- Links an air piston to the fork that moves a gripper jaw. 600 a year.
- Datum: the floor of the piston's seat; distances run along the rod.
- The piston has a seat 16.04 mm wide and 4 mm deep, and an M8 screw through its middle. Round the screw, a 9 x 1.5 mm O-ring in the seat's floor seals against the rod's end.
- The fork is 8 mm thick, from 126.5 to 134.5 mm, with an open slot 10.5 mm wide. It comes on from the side and must put no side load on the rod.
- Between them runs a fixed gland with a lined bush, an O-ring and a scraper, all for a 16 mm rod. Over the 100 mm stroke the O-ring works from 17 to 120 mm, and the scraper's lip from 25.5 to 126 mm.
- The gland is pushed on over the piston's end of the rod at assembly, before the piston is fitted, and its seals must survive that.
- A wall stands at 142 mm when the jaw is fully open.
- Force: 2.5 kN pushing, 2.3 kN pulling, at 8 bar.

Everything between the ends only has to be round, hard and smooth, so I buy ground and chromed 16 mm shafting and turn just the ends. No grinding is left to do.

The rod is 140.5 mm long, 1.5 mm short of the wall at full opening. At the fork it has a neck 10 mm across and 8.1 mm long. That leaves 0.1 mm along the rod and 0.25 mm a side in the slot, so the fork floats and can't bend the rod by standing out of line. The neck is loaded only in pulling, with 2,333 / 78.5 = 30 MPa. The open fork bears on three sides of the head, so an even pressure pulls 2.4 mm off the axis and adds 2,333 x 2.4 / 98 = 57 MPa of bending. That makes 87 MPa, and such shafting yields above 300 MPa.

The head beyond the neck is 15 mm across, smaller than the seals' running size. A cone 1.5 mm long leads from the neck up to the full diameter, and the piston's end has a 2 mm lead-in, so the O-ring meets a slope from either end. Both lie outside its working range. The scraper's lip does reach the cone: with the jaw fully closed it stands over it and no longer wipes, so dirt can get in. That must change. The gland never comes on over this end, so a 0.3 mm chamfer can take the cone's place. The full diameter then runs to 126.15 mm, just past the lip's 126 mm. An M8 thread 17 mm deep takes the piston's screw, and the face round it is turned smooth for the O-ring in the seat.

The part in FreeCAD (millimetres):

```python
"""Piston rod."""

import math

import FreeCAD as App
import Part
from FreeCAD import Vector

LEAD_IN = 0.4  # chamfer at the mouth of tapped and reamed holes
PITCH = {8: 1.25}
CORE = {8: 6.8}


def tan(angle):
    return math.tan(math.radians(angle))


STROKE = 100
CONE, CONE_RISE = 1.5, 0.5  # ISO 3601-2 lead-in of 18 degrees, at the rod's neck
WALL_HALF = 11
PISTON_LENGTH = 20
GLAND_LENGTH = 18
BUMPER_THICK = 3
BUMPER_SEAT = 2
PISTON_Y = WALL_HALF + BUMPER_THICK - BUMPER_SEAT
GLAND_Y = PISTON_Y + PISTON_LENGTH + STROKE + BUMPER_THICK - BUMPER_SEAT
SPACER_Y = GLAND_Y + GLAND_LENGTH
DRIVER_Y = SPACER_Y + 1.5
DRIVER_THICK = 14
JAW_OUT = DRIVER_Y + DRIVER_THICK
ROD_D = 16
NECK_D = 10
FORK_THICK = 8
ROD_SEAT = 6
ROD_Z = PISTON_LENGTH - ROD_SEAT
ROD_LENGTH = JAW_OUT - PISTON_Y - ROD_Z
ROD_NECK = (ROD_LENGTH - DRIVER_THICK - 0.05, ROD_LENGTH - DRIVER_THICK + FORK_THICK + 0.05, NECK_D)
ROD_HEAD_R = ROD_D / 2 - CONE_RISE  # small enough to pass the gland's O-ring, which so meets a cone from either end
ROD_OUTSIDE = [(7.4, 0), (ROD_D / 2, 2), (ROD_D / 2, ROD_NECK[0] - CONE), (ROD_HEAD_R, ROD_NECK[0]), (ROD_HEAD_R, ROD_LENGTH - 0.5), (ROD_HEAD_R - 0.5, ROD_LENGTH)]
ROD_TAP = (8, 17)  # thread size, depth


def turned(outline):
    """Revolves (radius, z) points about z."""
    points = [Vector(r, 0, z) for r, z in outline]
    face = Part.Face(Part.makePolygon(points + points[:1]))
    return face.revolve(Vector(0, 0, 0), Vector(0, 0, 1), 360)


def solid_round(outline):
    return turned([(0, outline[0][1]), *outline, (0, outline[-1][1])])


def groove(z0, z1, root, mouth):
    return turned([(root / 2, z0), (mouth / 2, z0), (mouth / 2, z1), (root / 2, z1)])


def tapped_hole(d, depth):
    """The room that one tapped hole takes, above z = 0."""
    r = d / 2
    core_r = CORE[d] / 2
    drill_depth = depth + 3 * PITCH[d]
    tip = drill_depth + core_r * tan(90 - 140 / 2)
    return turned([(0, 0), (r + LEAD_IN, 0), (r, LEAD_IN), (r, depth), (core_r, depth), (core_r, drill_depth), (0, tip)])


rod = solid_round(ROD_OUTSIDE)
rod = rod.cut(groove(*ROD_NECK, ROD_D + 1))
rod = rod.cut(tapped_hole(*ROD_TAP))

result = rod.removeSplitter()
Part.show(result)
```
